- Six of these form the overload clutch of an indexing table. Pressed by springs, they hold a ring gear and ride out of its seats when the disc is knocked; the clutch must release between 40 and 90 Nm.
- Datum: mouth of the pocket in the disc plate, z up into the pocket.
- Pocket: 10 mm bore, 13 mm deep, open downward.
- Spring: 7.7 mm outside, standing on the pocket's end. It gives 135 N at 12 mm length and 200 N at 10.8 mm.
- Ring gear: its face lies at z −0.3 and slides past sideways. Its seats are 90° countersinks, 6 mm wide at that face.
- Lift from seated to released: 1.2 mm.
- The seats' mean radius is 34 mm. At an estimated 78 Nm with friction, each takes 78 / (6 · 0.034) = 380 N sideways.
- Greased, 5 to 60 °C.
- 3,600 a year.

Each sleeve is a small piston with a conical nose. The nose has the seat's 90° and enters it by 1.2 mm, so it is fully out when the spring has reached 200 N. Without friction the six then hold 6 · 200 N · 0.034 m = 41 Nm; friction adds to that.

The shoulder behind the nose stays 0.3 mm above the gear, so the cone alone seats and leaves no play. The tip is cut flat at 3.6 mm and doesn't touch the bottom of the countersink.

The spring needs 12 mm of a 13 mm pocket. The body is therefore hollow, with an 8 mm bore and a floor 1 mm thick, and the spring stands inside it. A solid body of the same 8 mm length would leave the spring only 5 mm.

Outside it measures 9.96 mm. All 8 mm lie in the pocket when seated, and the sideways push acts just below the mouth, so there is little to tilt it. It is turned from 100Cr6, hardened to 58 HRC against wear on the cone, and ground.

The model, in build123d:

```python
"""Detent sleeve."""

from math import radians, tan
from build123d import *

MOUTH = 0.4
SEAT_D, SEAT_ANGLE = 6, 90
SLEEVE_D, SLEEVE_L, SLEEVE_BORE, SLEEVE_FLOOR, SLEEVE_NOSE, SLEEVE_LIFT = 9.96, 8, 8, 1, 1.5, 0.3


def section(profile):
    """Half section of a round piece from (diameter, z) corners."""
    with BuildSketch(Plane.XZ) as half:
        with BuildLine():
            Polyline([(d / 2, z) for d, z in profile], close=True)
        make_face()
    return half.sketch


def turned(profile, *grooves):
    with BuildPart() as piece:
        revolve(section(profile), Axis.Z)
        for groove in grooves:
            revolve(section(groove), Axis.Z, mode=Mode.SUBTRACT)
    return piece.part


SEAT_SLOPE = 2 * tan(radians(SEAT_ANGLE / 2))
SLEEVE_OUTSIDE = [(SEAT_D - SEAT_SLOPE * (SLEEVE_NOSE - SLEEVE_LIFT), -SLEEVE_NOSE), (SEAT_D + SEAT_SLOPE * SLEEVE_LIFT, 0),
                  (SLEEVE_D - 2 * MOUTH, 0), (SLEEVE_D, MOUTH), (SLEEVE_D, SLEEVE_L)]

result = turned([(0, -SLEEVE_NOSE), *SLEEVE_OUTSIDE, (SLEEVE_BORE, SLEEVE_L), (SLEEVE_BORE, SLEEVE_FLOOR), (0, SLEEVE_FLOOR)])
```
